- Front, floor and back of a mower's electrical box, 158 mm deep. 400 a year; rain, 45 degree slopes, two 3.6 kg batteries.
- Datum: centre line (x), front outer face (y), underside (z).
- End plates: inner faces 585 mm apart.
- Frame: M8 at y 58, x 260, 28, −100, −266.
- Lid underside: z 186, falling at 45° from y 94 to z 122 at the back. Hinges: M4, front, x ±165 and ±195, z 168. Lid screws: M4, back, x ±268, z 109.
- Front glands: M25 at x ±262, z 153; M32 at −40, 140; M16 at −2, 144.
- Front units, M4: x −131/−69, z 160; −22/38, 77; −102/−42, 72. Board, M3: x −240/−120, z 60/134.
- Back unit, M4: x −242/−134, z 82.
- Floor units, M4, y 100: x −108/28, −256/−124.

Water must not find a seam, so front, floor and back are one sheet with two bends. It is 1.5 mm mild steel, laser-cut flat with its openings and then folded; the end plates close it by welding.

The front wall is 184 mm high, which leaves 2 mm under the lid for a seal. The back is only about 119 mm high, because the lid slopes down to it.

Units on the walls are screwed on from outside through clearance holes, so their screws need no screwdriver inside the box. The floor and the hinges get 4 mm holes for self-clinching studs, and the lid's screws 5.4 mm holes for clinch nuts, since 1.5 mm sheet holds no useful thread. These holes are drilled to size.

Four 9 mm holes take the frame's bolts. Two 5 mm drains lie in the floor's rear corners, where water gathers when the machine climbs.

CAD program (FreeCAD, mm):

```python
"""Box tray. Front wall, floor and rear wall. What hangs on the walls is screwed on from outside.

Drawn where it stands in the mower: the datum's y 0 (front outer face) is y = 290 here, and its z 0 (underside) is z = 268.
"""

import FreeCAD as App
import Part
from FreeCAD import Vector

THIN = 1.5  # sheet of the box and its lid
CLEAR = {3: 3.4, 4: 4.5, 6: 6.6, 8: 9, 10: 11}  # clearance holes
SIDE_X = 294
REAR_MEMBER_Y = 348
BOX_FRONT, BOX_REAR, BOX_Z, BOX_TOP = 290, 448, 268, 452
RIDGE_Y = 384
LID_GAP = 0.3
LID_SCREWS = (-268, 268)
STUD_HOLE, CLINCH_HOLE = 4, 5.4  # for self-clinching M4 studs and nuts
SEAL_FITTED = 2
LID_UNDER, DRAIN_D, DRAIN_XS = BOX_TOP + SEAL_FITTED, 5, (-278, 278)  # the drains lie in the floor's rear corners
LID_Y, LID_Z = BOX_REAR + LID_GAP + THIN / 2, LID_UNDER + THIN / 2
EAVES_Z = LID_Z - (LID_Y - RIDGE_Y)
LID_SCREW_Z = EAVES_Z - 13
HINGE_X, HINGE_PITCH, HINGE_HOLE = 180, 30, 16
GLAND_X, GLAND_Z = 262, 421
DECK_GLAND = (-40, 408)
SOCKET_GLAND = (-2, 412)
WALL_Y = BOX_FRONT + THIN
BOX_BOLTS = (260, 28, -100, -266)
REGULATOR_X, REGULATOR_Z, REGULATOR_PITCH = -188, 350, 108  # on the rear wall
WALL_UNITS = {"Receiver": (-100, 428, 62), "Starter solenoid": (8, 345, 60), "Main relay": (-72, 340, 60)}  # x, z, screw pitch
DIN_X, DIN_Y, DIN_PITCH, CONTROLLER_X, CONTROLLER_PITCH = -40, 390, 136, -190, 132
BOARD_X = -180
BOARD_Z = 365
BOARD_PITCH = (120, 74)
SIDES = (1, -1)  # left, right


def round_bends(shape, radius, *corners):
    """Rounds the edges along x that pass through corners (y, z)."""
    middles = [Vector(0, y, z) for y, z in corners]
    edges = [e for e in shape.Edges if any(e.CenterOfMass.distanceToPoint(m) < 0.01 for m in middles)]
    return shape.makeFillet(radius, edges)


HINGE_XS = [s * HINGE_X + k * HINGE_PITCH / 2 for s in SIDES for k in SIDES]
WALL_SCREWS = [(x + s * pitch / 2, z) for x, z, pitch in WALL_UNITS.values() for s in SIDES]
REGULATOR_SCREWS = [(REGULATOR_X + s * REGULATOR_PITCH / 2, REGULATOR_Z) for s in SIDES]
FLOOR_STUDS = [(x + s * pitch / 2, DIN_Y) for x, pitch in ((DIN_X, DIN_PITCH), (CONTROLLER_X, CONTROLLER_PITCH)) for s in SIDES]
BOARD_HOLES = [(a * BOARD_PITCH[0] / 2, b * BOARD_PITCH[1] / 2) for a in SIDES for b in SIDES]

front_holes = {STUD_HOLE: [(x, BOX_TOP - HINGE_HOLE) for x in HINGE_XS], CLEAR[4]: WALL_SCREWS, CLEAR[3]: [(BOARD_X + x, BOARD_Z + z) for x, z in BOARD_HOLES],
               25.2: [(s * GLAND_X, GLAND_Z) for s in SIDES], 32.2: [DECK_GLAND], 16.2: [SOCKET_GLAND]}
floor_holes = {STUD_HOLE: FLOOR_STUDS, CLEAR[8]: [(x, REAR_MEMBER_Y) for x in BOX_BOLTS], DRAIN_D: [(x, BOX_REAR - 12) for x in DRAIN_XS]}
rear_holes = {CLEAR[4]: REGULATOR_SCREWS, CLINCH_HOLE: [(x, LID_SCREW_Z) for x in LID_SCREWS]}

half_length = SIDE_X - THIN
rear_inside, floor_top, rear_top = BOX_REAR - THIN, BOX_Z + THIN, EAVES_Z - 3
section = [(BOX_FRONT, BOX_TOP), (BOX_FRONT, BOX_Z), (BOX_REAR, BOX_Z), (BOX_REAR, rear_top),
           (rear_inside, rear_top), (rear_inside, floor_top), (WALL_Y, floor_top), (WALL_Y, BOX_TOP)]
profile = Part.makePolygon([Vector(-half_length, y, z) for y, z in section + section[:1]])
tray = Part.Face(profile).extrude(Vector(2 * half_length, 0, 0))

# the inside radius of the bends is the sheet's thickness
tray = round_bends(tray, 2 * THIN, (BOX_FRONT, BOX_Z), (BOX_REAR, BOX_Z))
tray = round_bends(tray, THIN, (WALL_Y, floor_top), (rear_inside, floor_top))

# the drills stand out 1 mm on both sides of the sheet
drills = []
for y, sizes in ((BOX_FRONT, front_holes), (rear_inside, rear_holes)):
    for d, places in sizes.items():
        drills += [Part.makeCylinder(d / 2, THIN + 2, Vector(x, y - 1, z), Vector(0, 1, 0)) for x, z in places]
for d, places in floor_holes.items():
    drills += [Part.makeCylinder(d / 2, THIN + 2, Vector(x, y, BOX_Z - 1)) for x, y in places]

result = tray.cut(drills)
Part.show(result)
```
